In a robot's waist, a large gear wheel drives a hollow reducer through one central rotating piece. Design that piece. Heights are from the lower face of its lower bearing.

- Bearings 80 × 100 × 10 mm at 0 to 10 and 92 to 102 mm.
- It drives three spur gears of 26 teeth, module 2.5, at 12 to 26 mm height, on centres 86.25 mm from the axis.
- The wheel sits on it from 66 to 86 mm: bore 88 mm, eight M6 screws on a 112 mm circle, reaching 8 mm below the wheel.
- A fixed cable tube, 70 mm outside, passes through the middle.
- Torque up to 182 N m, both ways; about 990 rpm; in grease.
- 300 a year.

Centres of 86.25 mm with 26-tooth gears call for 43 teeth here. Each mesh carries 182 / 0.05375 / 3 = 1.13 kN and reverses constantly, so the teeth are hobbed in 16MnCr5 and case-hardened.

The piece is turned from tube. Its 73 mm bore clears the fixed tube by 1.5 mm all round and leaves 3.5 mm of wall under the bearings. The teeth are 15 mm long, to cover the 14 mm spur gears. Above them a neck of 100.6 mm, just under the root diameter, runs 29 mm to the flange, so the hob can run out. Below them an 86 mm shoulder sets the lower bearing.

A flange of 130 × 10 mm carries the wheel and has eight M6 threads right through. Both journals and the wheel's spigot are ground after hardening: 80.02 mm for a light press in the bearings, 87.97 mm for a close slip fit in the wheel.

CAD program (CadQuery, mm):

```python
"""Centre gear. The lower face of its lower bearing is at z = 240, so z is the brief's height plus 240."""

import math
import cadquery as cq


def polar(r, angle):
    return r * math.cos(math.radians(angle)), r * math.sin(math.radians(angle))


FIT = 0.03
BACKLASH = 0.15
REDUCER_BACK, MODULE, SUN, GEAR_WIDTH = 6, 2.5, 43, 14
WAIST_SEAT_Z = 256
WHEEL_Z, WHEEL_BORE = 306, 88
CENTRE_BEARING = (80, 100, 10)
CENTRE_PRESS = 0.02
CENTRE_LOW_Z, CENTRE_HIGH_Z, CENTRE_BORE, CENTRE_FLANGE = 240, 332, 73, (130, 10)
SUN_Z = WAIST_SEAT_Z - REDUCER_BACK + 2
WHEEL_SCREW_CIRCLE, WHEEL_SCREW_COUNT, WHEEL_SCREW_D = 56, 8, 6


def tooth_gaps(module, teeth, start, end):
    """The space around involute teeth of 20 degrees, one of them on the x axis."""
    pitch = module * teeth / 2
    base, tip, root = pitch * math.cos(math.radians(20)), pitch + module, pitch - 1.25 * module

    def involute(r):
        return math.sqrt(max(r / base, 1) ** 2 - 1) - math.acos(min(base / r, 1))

    def half(r):
        return math.degrees((math.pi * module - BACKLASH) / (4 * pitch) + involute(pitch) - involute(r))

    def at(k, r, side):
        return polar(r, k * 360 / teeth + side * half(r))

    middle = (root + tip) / 2
    gaps = cq.Workplane("XY", origin=(0, 0, start)).circle(module * (teeth / 2 + 2))
    for k in range(teeth):
        gaps = gaps.lineTo(*at(k, root, -1)) if k else gaps.moveTo(*at(k, root, -1))
        gaps = (
            gaps.threePointArc(at(k, middle, -1), at(k, tip, -1))
            .lineTo(*at(k, tip, 1))
            .threePointArc(at(k, middle, 1), at(k, root, 1))
        )
    return gaps.close().extrude(end - start)


def centre_gear_profile():
    journal, neck, tip, flange, inside = (CENTRE_BEARING[0] + CENTRE_PRESS) / 2, MODULE * (SUN / 2 - 1.25) - 0.3, MODULE * (SUN / 2 + 1), CENTRE_FLANGE[0] / 2, CENTRE_BORE / 2
    low, high, teeth_top, flange_z = CENTRE_LOW_Z + CENTRE_BEARING[2], CENTRE_HIGH_Z + CENTRE_BEARING[2], SUN_Z + GEAR_WIDTH + 1, WHEEL_Z - CENTRE_FLANGE[1]
    spigot = (WHEEL_BORE - FIT) / 2
    return [(inside, CENTRE_LOW_Z), (journal - 1, CENTRE_LOW_Z), (journal, CENTRE_LOW_Z + 1), (journal, low), (journal + 3, low), (journal + 3, SUN_Z), (tip, SUN_Z), (tip, teeth_top), (neck, teeth_top), (neck, flange_z),
            (flange, flange_z), (flange, WHEEL_Z), (spigot, WHEEL_Z), (spigot, CENTRE_HIGH_Z - 1), (spigot - 1, CENTRE_HIGH_Z), (journal, CENTRE_HIGH_Z), (journal, high - 1), (journal - 1, high), (inside, high)]


screw_holes = (
    cq.Workplane("XY", origin=(0, 0, WHEEL_Z))
    .polarArray(WHEEL_SCREW_CIRCLE, 180 / WHEEL_SCREW_COUNT, 360, WHEEL_SCREW_COUNT)
    .circle(WHEEL_SCREW_D / 2)
    .extrude(-CENTRE_FLANGE[1])
)

result = (
    cq.Workplane("XZ")
    .polyline(centre_gear_profile())
    .close()
    .revolve(360, (0, 0), (0, 1))
    .cut(tooth_gaps(MODULE, SUN, SUN_Z, SUN_Z + GEAR_WIDTH + 1))
    .cut(screw_holes)
)
```
